We need a spring that swings a small card holder out through 90° and keeps it against its stop. The holder turns on a 3 mm pin.

There is 14.4 mm along the pin between the holder's two knuckles. With the holder latched back, the spring works between two nearly parallel faces on opposite sides of the pin: the fixed wall about 3 mm from the axis, and the holder's web 2.5 mm from it. Both run at least 8 mm away from the pin in the same direction.

At the stop it should still give 20 N·mm or more. Latched, it should stay under 70 N·mm, so that a finger can push the holder back. It stays latched for years, at up to 65 °C, in moving air. 150,000 a year.

A torsion spring round the pin needs no room of its own. The torque may rise only from 20 to 70 N·mm over 90°, which asks for many coils of thin wire.

I take 0.8 mm stainless spring wire, type 301, in about 14.5 coils of 4.2 mm mean diameter. At 0.9 mm pitch they fill 13.8 mm of the 14.4 mm. Coiled so that latching winds it 165°, it gives 190,000 × 0.0201 × 2.88 / 191 = 58 N·mm. With 75° left at the stop, it gives 26 N·mm. The bending stress when latched is 32 × 58 / (π × 0.8³) = 1,150 MPa before the coil's curvature is counted, which hard-drawn spring wire can carry.

Winding up shrinks the coils. In the latched shape they are still 3.4 mm inside, clear of the 3 mm pin.

The two legs are straight and 8 mm long. Latched, both point the same way, splayed 4.5° so that one lies on the fixed wall and the other on the web.

The model, in FreeCAD:

```python
"""Holder spring in its latched shape, wound up 165° from the free shape in which it is coiled."""

import FreeCAD as App
import Part
from FreeCAD import Vector

WIRE, COIL_R, COILS, COIL_PITCH, LEG, SPLAY = 0.8, 2.1, 14, 0.9, 8, 4.5  # torsion spring
COIL_ANGLE = 360 * COILS + 180 - SPLAY
COIL_H = COIL_PITCH * COIL_ANGLE / 360


def spring_path():
    """The first leg bears on the fixed wall, the other lies on the holder's web."""
    origin, axis = Vector(0, 0, 0), Vector(0, 0, 1)
    first_leg = Part.LineSegment(Vector(COIL_R, -LEG, -COIL_H / 2),
                                 Vector(COIL_R, 0, -COIL_H / 2)).toShape()
    coil = Part.makeHelix(COIL_PITCH, COIL_H, COIL_R).translated(Vector(0, 0, -COIL_H / 2))
    return [first_leg.rotated(origin, axis, 180 + SPLAY),
            coil.rotated(origin, axis, 180 + SPLAY).Edges[0],
            Part.LineSegment(Vector(COIL_R, 0, COIL_H / 2),
                             Vector(COIL_R, LEG, COIL_H / 2)).toShape()]


path = spring_path()
start = path[0].FirstParameter
profile = Part.Wire(Part.Circle(path[0].valueAt(start), path[0].tangentAt(start), WIRE / 2).toShape())
spring = Part.Wire(path).makePipeShell([profile], True, True)

result = spring
Part.show(result)
```
